A sprung lever takes up slack between a wire brake and a winding head. It serves left-hand and right-hand units alike.

- Datum: the pivot, a plain bush 12 mm outside, locked by an M3 screw from either edge.
- Wire pulley on an M5 screw, 150 mm from the pivot. Two strands pull it with up to 38 N each.
- Opposite side: a spring clamp with 20.2 mm jaws and an M5 screw at 50 mm, and a balance weight on an M3 screw in the end face at 70 mm.
- The mounting plate is 13 mm behind the wire's plane; the pulley's spacer ends 6 mm behind it. A sensor flush with the plate sees metal within 2 mm.
- If the wire breaks, the lever hits a stop 34 mm from the pivot with an estimated 1.35 kN.
- 80 a year.

The broken wire sets the material. Taking the whole blow at the pivot gives 1350 × 34 = 46 N m. There the section is cut by the 12 mm bush hole and the M3 cross hole, which leaves 157 mm³ of section modulus: 292 MPa. That is above the yield of 6061, so the arm is 7075-T6. Normal wire pull gives only 73 MPa.

It is a flat bar, 20 mm wide for the clamp's jaws and 6 mm thick. Its rear face runs 1 mm off the plate, inside the sensor's range. Laser cutting gives the outline, rounded at the pulley end; holes are then reamed and tapped.

The M3 cross hole passes through both edges and everything else is symmetrical, so one piece fits either hand. Two further M5 holes lie 12 and 131 mm from the pivot.

The model, in CadQuery:

```python
"""Dancer arm."""

import cadquery as cq

DANCER_L = 150
DANCER_TAIL = 70
DANCER_W = 20
DANCER_T = 6
DANCER_BUSH = (12, 8, 15.5)
DANCER_HOLES = (-131, -12)
CLAMP_AT = 50
PITCHES = {3: 0.5, 4: 0.7, 5: 0.8, 6: 1, 8: 1.25, 10: 1.5, 12: 1.75, 20: 2.5}


def tap(body, face, d, depth):
    """A blind thread; its core hole goes two pitches further."""
    return (
        body.faces(face).workplane(origin=(0, 0, 0)).hole(d, depth)
        .faces(face).workplane(origin=(0, 0, 0))
        .hole(round(d - PITCHES[d], 1), depth + 2 * PITCHES[d])
    )


half = DANCER_W / 2
arm = (
    cq.Workplane("XY")
    .center((DANCER_TAIL - DANCER_L - half) / 2, 0)
    .box(DANCER_L + half + DANCER_TAIL, DANCER_W, DANCER_T)
    .edges("|Z and <X").fillet(9)
)
arm = arm.faces(">Z").workplane(origin=(0, 0, 0)).hole(DANCER_BUSH[0])
arm = (
    arm.faces(">Z").workplane(origin=(0, 0, 0))
    .pushPoints([(s, 0) for s in (-DANCER_L, *DANCER_HOLES, CLAMP_AT)])
    .hole(5)  # M5
)
arm = arm.faces("<Y").workplane(origin=(0, 0, 0)).hole(3)  # M3 for the screw that locks the bush, for either hand
arm = tap(arm, ">X", 3, 9)

result = arm
```
